Each end of a robot's drive rod turns in a fork on two half-pins that meet in the middle. This is the half put in last. All distances run outward from the fork's middle plane.

The taper bearing's 60 mm bore spans 3 to 26.75 mm, and a seal for an 80 mm shaft spans 28 to 38 mm. The fork's ear spans 41 to 70 mm with an 80 H7 bore; its outer face has ten M8 threads on a 138 mm circle. A 0.5 mm shim lies on that face and another between the pins' tips. The opposite half has an M16 thread in its tip, 30 mm deep. Once assembled, the two halves must tie the ears together.

A neighbouring wall stands 104 mm out, and a weight begins 98 mm from the pin's axis. The rod pulls 50 kN held and 100 kN at peaks, shared by both halves. It must be removable after years of service. Make 400 a year.

The flange is over twice as wide as the journal, so a forging saves much of the bar that turning would waste. 42CrMo4, quenched and tempered, gives a hard-wearing seal track. The journal is 59.985 mm across and slides into the bearing; the 79.96 mm body fills the ear and carries the seal's lip. The step between them pushes on the bearing's inner ring.

An M16 screw runs through a 17.5 mm bore into the opposite half and clamps both into one pin. Its head is sunk 20 mm. At the peak, the journal at its step sees 50 kN × 11.9 mm / 21 cm³ = 28 MPa.

The flange is 160 mm across and 14 mm thick, with the M8 heads sunk flush, so it ends 84.5 mm out, clear of the wall. Two M8 jack holes push the trunnion out again.

The model, in build123d:

```python
"""Far rod trunnion. z = 0 is the flange's underside, 70.5 mm out from the fork's middle plane, and z points outward."""

import math
from functools import cache
from typing import NamedTuple
from build123d import *

LEAD_IN = 1  # chamfer at the mouth of a seat
SLIP = 0.04
SNUG = 0.015
PITCHES = {3: 0.5, 4: 0.7, 5: 0.8, 6: 1, 8: 1.25, 10: 1.5, 12: 1.75, 16: 2, 24: 3}  # ISO 261 coarse
CLEAR = {3: 3.4, 4: 4.5, 5: 5.5, 6: 6.6, 8: 9, 10: 11, 12: 13.5, 16: 17.5}  # ISO 273 medium
SINKS = {5: 10, 6: 11, 8: 15, 10: 18, 12: 20, 16: 26}  # DIN 974 counterbores
GROOVE = (3, 1.55)


def spaced(count, first=0, without=()):
    """Angles at even steps round a circle."""
    return tuple(first + 360 * k / count for k in range(count) if k not in without)


class Ring(NamedTuple):
    """A bearing or a seal."""
    bore: float
    d: float
    width: float
    name: str = ""
    grams: float = 0


ROD_BEARING = Ring(60, 110, 23.75, "taper roller bearing 30212, 60 x 110 x 23.75", 880)
ROD_SEAL = Ring(80, 110, 10, "rotary shaft seal 80 x 110 x 10, type A, nbr", 85)
FORK_Y = 70
ROD_EYE_Y = 38


class Pivot(NamedTuple):
    """One side of a pivot: a flanged trunnion in a taper roller bearing. Its sizes run from the middle plane."""
    bearing: Ring
    seal: Ring
    tip: float
    seat: float
    mouth: float
    face: float
    flange_d: float
    pcd: float
    screw: int
    angles: tuple
    sink: float


SHIM_T, JACK_SCREW = 0.5, 8  # the shims are picked, 0.2 to 1 thick: the one between the tips sets the bearings' preload, the one under the flange then fills the gap to the ear
ROD_PIVOT = Pivot(ROD_BEARING, ROD_SEAL, SHIM_T / 2, 3, ROD_EYE_Y, FORK_Y, 160, 138, 8, spaced(10, 18), 8)
TRUNNION_T = 14
DRAW_SCREW = 16
DRAW_SINK = 20
UP = (0, 0, 1)
DOWN = (0, 0, -1)
REAR = (1, 0, 0)
HOME = Location()


def spot(x, y, z, way=UP, toward=None):
    """A place whose z points that way."""
    return Plane((x, y, z), toward or (UP if way[0] else REAR), way).location


def lift(at, z, turn=0):
    return at * Location((0, 0, z), (0, 0, turn))


def polar(r, angle):
    return r * math.cos(math.radians(angle)), r * math.sin(math.radians(angle))


def circle(at, pcd, angles):
    """Places on a pitch circle."""
    return [at * Location((*polar(pcd / 2, a), 0)) for a in angles]


def corners(w, h, r=0, u=0, v=0):
    return [(u + a * w / 2, v + b * h / 2, r) for a, b in ((-1, -1), (1, -1), (1, 1), (-1, 1))]


def outline(plane, points):
    """A face from corners (u, v) or (u, v, radius)."""
    bends = []
    for k, p in enumerate(points):
        here, before, after = (Vector(*q[:2]) for q in (p, points[k - 1], points[(k + 1) % len(points)]))
        a, b = (before - here).normalized(), (after - here).normalized()
        r, half = p[2] if len(p) > 2 else 0, math.radians(a.get_angle(b)) / 2
        reach = r / math.tan(half)
        bends.append([here + a * reach, here + (a + b).normalized() * (r / math.sin(half) - r), here + b * reach] if r else [here])
    edges = []
    for bend, following in zip(bends, bends[1:] + bends[:1]):
        if len(bend) == 3:
            edges.append(Edge.make_three_point_arc(*bend))
        if (following[0] - bend[-1]).length > 1e-6:
            edges.append(Edge.make_line(bend[-1], following[0]))
    return Face(Wire(edges)).moved(plane.location)


def prism(face, way, lo, hi, edge=0):
    """A face drawn out from lo to hi along an axis, with its rims rounded."""
    way = Vector(way)
    solid = Solid.extrude(face.moved(Location(way * lo)), way * (hi - lo))
    if edge:
        rims = [e for e in solid.edges() if abs((e.position_at(0) - e.position_at(0.5)).dot(way)) < 1e-6]
        solid = solid.fillet(edge, rims)
    return solid


def spin(at, points, mode=Mode.ADD):
    """Revolves corners (r, z) or (r, z, radius) about the z of a place."""
    revolve(outline(Plane.XZ, points).moved(at), Axis.Z.located(at), mode=mode)


class Cut(NamedTuple):
    """A machined feature. Each place is its mouth, with z out of the metal."""
    kind: str
    name: str
    places: list
    d: float
    depth: float
    cored: float = 0  # the opening that is there before
    pitch: float = 0
    lead: float = LEAD_IN


def bored(name, places, d, depth, cored=0):
    return Cut("bore", name, places, d, depth, cored)


def drilled(name, places, d, depth):
    return Cut("drill", name, places, d, depth)


def tapped(name, places, d, depth, pitch=0):
    return Cut("tap", name, places, d, depth, 0, pitch or PITCHES[d])


def pilot_hole(cut):
    """Diameter and depth of the drill before a tap or a reamer."""
    return (round(cut.d - cut.pitch + 0.01, 1), cut.depth + 3 * cut.pitch) if cut.kind == "tap" else (cut.d - 0.3, cut.depth + 2)


def machine(cuts):
    """Takes the machined features off the part that is being built."""
    tools = []
    for cut in cuts:
        high = cut.depth + (cut.kind == "face")
        if isinstance(cut.d, tuple):
            tool = prism(outline(Plane.XY, corners(*cut.d)), UP, 0, high)
        else:
            r, low = cut.d / 2, -cut.depth
            if cut.kind in ("face", "undercut"):
                section = [(0, 0), (r, 0), (r, high), (0, high)]
            elif cut.kind == "spigot":
                section = [(r, low), (cut.cored / 2, low), (cut.cored / 2, 0.5), (r - LEAD_IN - 0.5, 0.5), (r, -LEAD_IN)]
            elif cut.kind == "seat":
                section = [(0, low), (r, low), (r, -cut.lead), (r + cut.lead, 0), (0, 0)]
            elif cut.kind == "groove":
                section = corners(GROOVE[0], cut.depth, 0, r, low / 2)
            elif cut.kind == "way":  # it ends in the drill's point
                section = [(0, low - 0.6 * (r - 0.5)), (0.5, low - 0.6 * (r - 0.5)), (r, low), (r, 0), (0, 0)]
            elif cut.kind in ("tap", "ream"):
                d, depth = pilot_hole(cut)
                section = [(0, -depth), (d / 2, -depth), (d / 2, low), (r, low), (r, 0), (0, 0)]
            else:
                section = [(0, low), (r, low), (r, 0), (0, 0)]
            tool = Solid.revolve(outline(Plane.XZ, section), 360, Axis.Z)
        tools += [tool.moved(at) for at in cut.places]
    if tools:
        add(tools, mode=Mode.SUBTRACT)


def turned(profile, cuts=()):
    with BuildPart() as part:
        spin(HOME, profile)
        machine(cuts)
    return part.part


def trunnion_profile(pivot, bore=0):
    """The flange stands on z = 0; the body carries the seal's lip, and the journal slides into the bearing's cone."""
    flange, body, journal = pivot.flange_d / 2, (pivot.seal.bore - SLIP) / 2, (pivot.bearing.bore - SNUG) / 2
    tip, step = (y - pivot.face - SHIM_T for y in (pivot.tip, pivot.seat + pivot.bearing.width))
    outside = [(journal - 1, tip), (journal, tip + 1), (journal, step), (body - 1, step), (body, step + 2.5), (body, 0), (flange, 0), (flange, TRUNNION_T - 1), (flange - 1, TRUNNION_T)]
    return outside + ([(bore / 2 + 1, TRUNNION_T), (bore / 2, TRUNNION_T - 1), (bore / 2, tip)] if bore else [(0, TRUNNION_T), (0, tip)])


def jack_holes(at, pivot):
    return circle(at, pivot.pcd, [sum(pivot.angles[:2]) / 2 + half for half in (0, 180)])


def trunnion_holes(pivot):
    top = spot(0, 0, TRUNNION_T)
    return [bored("counterbores", circle(top, pivot.pcd, pivot.angles), SINKS[pivot.screw], pivot.sink),
            drilled("screw holes", circle(lift(top, -pivot.sink), pivot.pcd, pivot.angles), CLEAR[pivot.screw], TRUNNION_T - pivot.sink + 1),
            tapped("jack holes", jack_holes(top, pivot), JACK_SCREW, TRUNNION_T + 3)]


ROD_TIP, DRAW_HEAD = spot(0, 0, ROD_PIVOT.tip - ROD_PIVOT.face - SHIM_T, DOWN), spot(0, 0, TRUNNION_T - DRAW_SINK)
FAR_DRAW_CUTS = [bored("draw screw's head", [lift(DRAW_HEAD, DRAW_SINK)], SINKS[DRAW_SCREW], DRAW_SINK),
                 drilled("draw screw", [DRAW_HEAD], CLEAR[DRAW_SCREW], DRAW_HEAD.position.Z - ROD_TIP.position.Z + 1)]


@cache
def make_far_rod_trunnion():
    return turned(trunnion_profile(ROD_PIVOT), trunnion_holes(ROD_PIVOT) + FAR_DRAW_CUTS)


result = make_far_rod_trunnion()
```
